We need the bladed rotor that drives air down into a graphics card's heat sink. It is seen through the case's window.

Heights are from the top of the upper thrust washer, 5 mm across, on which the rotor runs.
- Duct: 92.5 mm bore, widening to 93 at the top; the cover's top is at +5.5.
- Below: motor cup, 31 mm across, and four arms, all up to −6.0; screw heads to −5.3 at radius 24.3.
- Steel cup, fixed in this part: 28 mm across, 8.5 high, closed end up at +3.5, outer corner radius 1.5, sheet 0.5 thick; a 6.4 mm centre hole and three 2 mm holes at radius 6.
- Shaft, fixed in this part: 2.97 mm, ending at +3.6, with a 2.5 mm groove from +1.4 to +2.4.
- A 28.6 mm film badge covers the hub.
- About 0.010 m³/s at up to 3,000 rpm, turning anticlockwise seen from above.
- 200,000 a year, at low cost.

Moulding the hub over cup and shaft saves two press fits and centres all three in one tool. Polycarbonate is tough and can be tinted. The tip speed is only 14 m/s, so spinning adds little stress. Shrinkage adds more: cooling by 120 K on steel strains the hub by about 120 × (67 − 12) × 10⁻⁶ = 0.66%, which at 2.3 GPa is 15 MPa. That is about the most that polycarbonate bears for years without crazing, and oil from the bearing lowers it. Before the material is settled, moulded hubs must be aged warm with that oil on them; if any craze, the part must be moulded in glass-filled PBT, which shrinks less and withstands oil.

Nine blades reach 89 mm and clear the duct by about 1.8 mm and the screw heads by 1.5 mm. There is no outer ring, which would take blade length. Each blade is pitched at about 40° at the hub and 20° at the tip, because the tip moves faster. It is swept forward and 1.6 mm thick at mid-chord.

Seen from above, the blades never overlap: at the hub each takes about 30° of its 40°. The mould therefore opens straight, parting along the blades' edges. The hub's draft is reversed under each blade, where the other mould half forms it.

The hub has 1.5 mm over the steel cup. Its boss runs through the cup's centre hole down to the washer, and plastic in the three small holes takes the torque. The gate sits in a 0.8 mm well that the badge hides. A matt band decorates each blade.

CAD program (FreeCAD, mm):

```python
"""Impeller. z = 0 is the hub's lower rim, 5 mm below the top of the thrust washer; HUB_Z, BUSH_Z and SHAFT_Z are heights in the whole card."""

import math
import FreeCAD as App
import Part
from FreeCAD import Vector

BLADES, HUB_R, TIP_R, HUB_Z, HUB_H, HUB_WALL = 9, 15.5, 44.5, 30, 10, 1.5
BLADE_ROWS = (14, 46, 15), (22, 55.5, 30.5), (30, 65, 42.5), (38, 74.5, 52.5), (46.5, 85.5, 63)  # radius; angles of the leading and trailing edge
BLADE_Z, BLADE_EDGE, BLADE_T, CAMBER = (2, 8.7), 1.25, 1.6, 0.03  # heights on the hub; camber for each mm of chord
BAND, BAND_H = (0.48, 0.88), 0.15  # the matt band along each blade, as shares of the chord
BLADE_ROOT, HUB_DRAFT = (HUB_R, 47.8, 18.2), 0.11
GATE_D, GATE_H = 5, 0.8  # a well under the badge takes the sprue's stub
YOKE_T, YOKE_BEND, YOKE_KEY, YOKE_KEY_R, HUB_BOSS = 0.5, 1, 2, 6, 6.4
YOKE_R, YOKE_H = HUB_R - HUB_WALL, HUB_H - HUB_WALL
BUSH_Z = 28.5
BUSH_L = 6
WASHER_T = 0.5
SHAFT_Z, SHAFT_D, SHAFT_L, SHAFT_PLAY, SHAFT_POINT = 26.4, 3, 12.2, 0.03, 0.5
CLIP_GROOVE, KEY_GROOVE = (2.3, 0.8, 1.4), (2.5, 10, 11)  # diameter, from, to: for the clip, and to key the hub

UP = Vector(0, 0, 1)
DOWN = Vector(0, 0, -1)


def polar(r, angle):
    return Vector(r * math.cos(math.radians(angle)), r * math.sin(math.radians(angle)), 0)


def blade_section(r, lead, trail):
    """The upright plane through a blade's chord, with its origin under the trailing edge, and the chord's length."""
    chord = polar(r, lead) - polar(r, trail)
    return App.Placement(polar(r, trail), App.Rotation(chord, UP, chord.cross(UP), "XYZ")), chord.Length


def point_at(arc, share):
    first, last = arc.FirstParameter, arc.LastParameter
    return arc.value(first + share * (last - first))


def round_top(shape, radius):
    middle = shape.BoundBox.Center.z
    return shape.makeFillet(radius, [e for e in shape.Edges if e.BoundBox.ZMin > middle])


def make_shaft():
    shaft = Part.makeCylinder((SHAFT_D - SHAFT_PLAY) / 2, SHAFT_L)
    shaft = shaft.makeChamfer(SHAFT_POINT, [e for e in shaft.Edges if isinstance(e.Curve, Part.Circle)])
    for d, start, end in (CLIP_GROOVE, KEY_GROOVE):
        base = Vector(0, 0, start)
        groove = Part.makeCylinder(SHAFT_D, end - start, base).cut(Part.makeCylinder(d / 2, end - start, base))
        shaft = shaft.cut(groove)
    return shaft


low, high = BLADE_Z
sections = []
for row in BLADE_ROWS:
    plane, chord = blade_section(*row)
    half = math.hypot(chord, high - low) / chord / 2
    back, face = (
        Part.Arc(
            Vector(0, low + side * BLADE_EDGE, 0),
            Vector(chord / 2, (low + high) / 2 + CAMBER * chord + side * BLADE_T, 0),
            Vector(chord, high + side * BLADE_EDGE, 0),
        )
        for side in (half, -half)
    )
    start, end = BAND
    rise = Vector(0, BAND_H, 0)
    band_start, band_end = point_at(back, start), point_at(back, end)
    curves = [
        Part.LineSegment(point_at(face, 0), point_at(back, 0)),
        Part.Arc(point_at(back, 0), point_at(back, start / 2), band_start),
        Part.LineSegment(band_start, band_start + rise),
        Part.Arc(band_start + rise, point_at(back, (start + end) / 2) + rise, band_end + rise),
        Part.LineSegment(band_end + rise, band_end),
        Part.Arc(band_end, point_at(back, (end + 1) / 2), point_at(back, 1)),
        Part.LineSegment(point_at(back, 1), point_at(face, 1)),
        Part.Arc(point_at(face, 1), point_at(face, 0.5), point_at(face, 0)),
    ]
    section = Part.Wire([curve.toShape() for curve in curves])
    section.Placement = plane
    sections.append(section)
blade = Part.makeLoft(sections, True, False, False, 8).common(Part.makeCylinder(TIP_R, HUB_H))

# under each blade the hub's draft is reversed
plane, chord = blade_section(*BLADE_ROOT)
outline = [(-0.3, 0), (chord + 0.9, 0), (chord, high), (0, low), (-0.3, 0)]
heel = Part.Face(Part.makePolygon([Vector(x, y, -2) for x, y in outline])).extrude(Vector(0, 0, 4))
heel.Placement = plane
heel = heel.common(Part.makeCone(HUB_R + 0.03, HUB_R + 0.03 + HUB_DRAFT, HUB_H))

impeller = round_top(Part.makeCone(HUB_R, HUB_R - HUB_DRAFT, HUB_H), 0.5)
for i in range(BLADES):
    angle = i * 360 / BLADES
    impeller = impeller.fuse(blade.rotated(Vector(0, 0, 0), UP, angle))
    impeller = impeller.fuse(heel.rotated(Vector(0, 0, 0), UP, angle))
gate = Part.makeCone(GATE_D / 2 - GATE_H, GATE_D / 2, GATE_H, Vector(0, 0, HUB_H - GATE_H))
impeller = impeller.cut(gate)

# The hub is moulded over the yoke and the shaft
room = round_top(Part.makeCylinder(YOKE_R, YOKE_H), YOKE_BEND + YOKE_T)
ceiling = Vector(0, 0, YOKE_H)
boss = Part.makeCylinder(HUB_BOSS / 2, HUB_Z + YOKE_H - BUSH_Z - BUSH_L - WASHER_T, ceiling, DOWN)
keys = [
    Part.makeCylinder(YOKE_KEY / 2, YOKE_T, ceiling + polar(YOKE_KEY_R, angle), DOWN)
    for angle in (0, 120, 240)
]
impeller = impeller.cut(room).fuse([boss] + keys)
impeller = impeller.cut(make_shaft().translated(Vector(0, 0, SHAFT_Z - HUB_Z)))

unify = Part.ShapeUpgrade.UnifySameDomain(impeller)
unify.build()
result = unify.shape()
Part.show(result)
```
